- The tip of a laser cutting head: it aims the gas jet and serves as one plate of a capacitive gap sensor.
- Zero: the lower face of its holder, distances downwards.
- Holder: steel insert with thread M8 × 1, 9 mm deep, which also picks up the sensor's signal.
- The tip must lie at 15 mm and the work at 16 mm, where the beam comes to its focus.
- The beam narrows evenly towards that point: 3 mm wide at 7 mm above zero.
- Gas at 10 bar, for cutting thin sheet.
- It meets spatter and reflected laser light, and is changed by hand, without a tool.
- 300 a year for new machines.

Copper suits all three tasks: it carries heat away from the tip, reflects stray laser light and conducts the sensor's signal.

The mouth is 1.5 mm wide and 3 mm long. The beam is only about 0.5 mm wide where it enters, so 0.5 mm is free all round. At 10 bar the jet passes about 0.0404 × 1.1 MPa × 1.77 mm² / √293 = 4.6 g/s of air. Above the mouth the bore opens to 4 mm, clear of the wider beam.

Outside, the tip narrows to a 4 mm face. That keeps the sensed spot small and lets the nozzle near a panel's flank. A band 15 mm across and 8 mm long is knurled for fingers, and its upper face seats on the holder, which fixes the tip at 15 mm.

The M8 × 1 thread has a 6.6 mm relief beneath it, so the seat closes fully. The relief's wall is 1.3 mm. Every surface is round, so it is all lathe work.

The part in build123d (millimetres):

```python
"""Nozzle. z points up, and the holder's lower face, the brief's zero, lies at z = -199."""

from build123d import *

LEAD_IN = 0.5
WAYS = {"+x": (1, 0, 0), "-x": (-1, 0, 0), "+y": (0, 1, 0), "-y": (0, -1, 0), "+z": (0, 0, 1), "-z": (0, 0, -1)}


def toward(way):
    return Vector(WAYS[way] if isinstance(way, str) else way).normalized()


def spot(place, *at):
    return (place * Pos(*at)).position


def heading(place, way):
    return spot(place, *toward(way)) - place.position


def stepped(steps, lead, inside=False):
    """Points (r, z) along steps (d, z from, z to, and the far d of a cone), with a chamfer on each outer corner."""
    line = [p for d, z0, z1, *far in steps for p in ((d / 2, z0), ((far or [d])[0] / 2, z1))]
    side, points = -1 if inside else 1, []
    for k, (r, z) in enumerate(line):
        other = k + (1 if k % 2 else -1)
        proud = not 0 <= other < len(line) or side * (r - line[other][0]) > 1.5 * lead
        pair = [(r - side * lead, z), (r, z + (-lead if k % 2 else lead))]
        points += (pair[::-1] if k % 2 else pair) if proud and lead else [(r, z)]
    return [p for k, p in enumerate(points) if k == 0 or p != points[k - 1]]


def turned(outside, inside=(), place=Location(), lead=LEAD_IN, mode=Mode.ADD):
    """A stepped profile, revolved about the z of place."""
    skin = stepped(outside, lead)
    hollow = stepped(inside, lead, True) if inside else [(0, skin[0][1]), (0, skin[-1][1])]
    section = Face(Wire.make_polygon([spot(place, r, 0, z) for r, z in skin + hollow[::-1]]))
    revolve(section, Axis(place.position, heading(place, "+z")), mode=mode)


def machined(features):
    for feature in features:
        feature.cut()


NOZZLE = [(4, -214, -207, 15), (15, -207, -199), (6.6, -199, -197), (8, -197, -192)], [(1.5, -214, -211), (4, -211, -192)]
profile = NOZZLE
features = ()
lead = 0

with BuildPart() as part:
    turned(*profile, lead=lead)
    machined(features)

result = part.part
```
